A collision clutch on a welding robot needs its stop switch held, adjusted and connected from outside.

Measured outwards from a flat face on the clutch case, 26 mm wide:
- The case has an opening 11.2 mm wide and 19.5 mm high, with M3 threads round it, 16 mm apart across and 12 mm apart in height.
- Switch: a sealed type, 5.3 x 13.3 x 6.5 mm. Its front lies 6 mm inside the face. Two M2 x 8 screws cross it 3 mm inside the face, at 1 mm below and 3.8 mm above centre.
- The switch must be adjustable by 1 mm up and down.
- An M8 x 0.5 panel socket points straight out, with two leads to the switch.
- A 3 mm rubber gasket, 25 mm square outside and 21 mm inside, keeps spatter and dust out of the joint.
- 1,000 needed yearly.

Switch, socket and adjustment go into one milled block of 6061-T6 aluminium, anodised, which comes off the clutch as a unit.

A cheek 2.7 mm thick reaches 6 mm into the case. The switch lies against it, held by two M2 screws tapped into the cheek. Cheek and switch together are 8 mm wide, which leaves room in the opening for the screw heads.

The four M3 screws sit in slots that allow 1 mm each way, so sliding the whole box sets the switch. Their heads sink 3 mm into the roof. They don't seal the slots, which a sealed switch can accept.

A plinth 21 mm square and 2.4 mm high seats metal to metal on the case. The 3 mm gasket round it is therefore always squeezed 20%, however hard the screws are tightened.

The roof is 26 mm square and tapped for the socket. A 5 x 11 mm window behind it passes the leads.

CAD program (FreeCAD, mm):

```python
"""Switch box. Its plinth sets the gasket's squeeze, and the switch is screwed to a cheek that reaches into the case's wall."""

import FreeCAD as App
import Part
from FreeCAD import Vector

GAP = 0.1  # how much wider the pocket is than the switch
CLEAR = {2: 2.2, 3: 3.4, 5: 5.5, 6: 6.6, 8: 9}
SINK = {3: 6, 6: 11, 8: 15}
BOX_W = 25
BOX_H = 10.5
ROOF_W, ROOF_H, ROOF_CHAMFER = 26, 3, 0.4
GASKET_SET = 2.4
BOX_R = 2
BOX_GRID = (16, 12)
BOX_SLIDE = 1
PLINTH = (21, 21, 1.5)
WINDOW = (5, 11, 2.2)
CHEEK_T, CHEEK_H, SWITCH_HOLES = 2.7, 6, (-1, 3.8)  # two M2 screws hold the switch to the cheek
SWITCH_W = 5.3
SWITCH_L = 13.3
SWITCH_H = 6.5
SOCKET_THREAD = (8, 0.5)
TERMINAL_L = 1.5
CHEEK = Vector(-(SWITCH_W + CHEEK_T) / 2, 0, -CHEEK_H)
SWITCH_SCREWS = [(y, -CHEEK_H / 2) for y in SWITCH_HOLES]


def rounded_block(width, length, radius, height, z=0):
    """An upright block with rounded corners, standing at z."""
    block = Part.makeBox(width, length, height, Vector(-width / 2, -length / 2, z))
    return block.makeFillet(radius, [e for e in block.Edges if e.BoundBox.ZLength > height / 2])


def chamfer_rim(block, size, z):
    """Chamfer the edges of the block that lie at height z."""
    rim = [e for e in block.Edges if all(abs(v.Z - z) < 1e-5 for v in e.Vertexes)]
    return block.makeChamfer(size, rim)


def slot(length, width, height, at):
    """An upright slot along Y, length overall, with the centre of its base at the given point."""
    r = width / 2
    y = (length - width) / 2
    outline = Part.Wire([
        Part.LineSegment(Vector(r, -y, 0), Vector(r, y, 0)).toShape(),
        Part.Arc(Vector(r, y, 0), Vector(0, y + r, 0), Vector(-r, y, 0)).toShape(),
        Part.LineSegment(Vector(-r, y, 0), Vector(-r, -y, 0)).toShape(),
        Part.Arc(Vector(-r, -y, 0), Vector(0, -y - r, 0), Vector(r, -y, 0)).toShape(),
    ])
    return Part.Face(outline).extrude(Vector(0, 0, height)).translated(at)


def tapped_hole(at, d, depth, pitch):
    """A blind thread, drilled two pitches deeper."""
    down = Vector(0, 0, -1)
    thread = Part.makeCylinder(d / 2, depth, at, down)
    return thread.fuse(Part.makeCylinder((d - pitch) / 2, depth + 2 * pitch, at, down))


box = rounded_block(BOX_W, BOX_W, BOX_R, BOX_H - ROOF_H - GASKET_SET, GASKET_SET)
box = chamfer_rim(box, ROOF_CHAMFER, GASKET_SET)
box = box.fuse(rounded_block(*PLINTH, GASKET_SET))

cheek = Part.makeBox(CHEEK_T, SWITCH_L, CHEEK_H, CHEEK - Vector(CHEEK_T / 2, SWITCH_L / 2, 0))
switch = slot(SWITCH_L + SWITCH_W + GAP, SWITCH_W + GAP, SWITCH_H, Vector(GAP / 2, 0, -CHEEK_H))
box = box.fuse(cheek).cut(switch)
for y, z in SWITCH_SCREWS:
    box = box.cut(Part.makeCylinder(2 / 2, SWITCH_W + CHEEK_T, Vector(0, y, z), Vector(-1, 0, 0)))

roof = rounded_block(ROOF_W, ROOF_W, BOX_R, ROOF_H, BOX_H - ROOF_H)
roof = chamfer_rim(roof, ROOF_CHAMFER, BOX_H)
box = box.cut(rounded_block(*WINDOW, BOX_H)).fuse(roof).removeSplitter()

box = box.cut(tapped_hole(Vector(0, 0, BOX_H), SOCKET_THREAD[0], ROOF_H + TERMINAL_L, SOCKET_THREAD[1]))
for width, depth in ((SINK[3], ROOF_H), (CLEAR[3], BOX_H)):
    for x in (-BOX_GRID[0] / 2, BOX_GRID[0] / 2):
        for y in (-BOX_GRID[1] / 2, BOX_GRID[1] / 2):
            box = box.cut(slot(2 * BOX_SLIDE + width, width, depth, Vector(x, y, BOX_H - depth)))

result = box.removeSplitter()
Part.show(result)
```
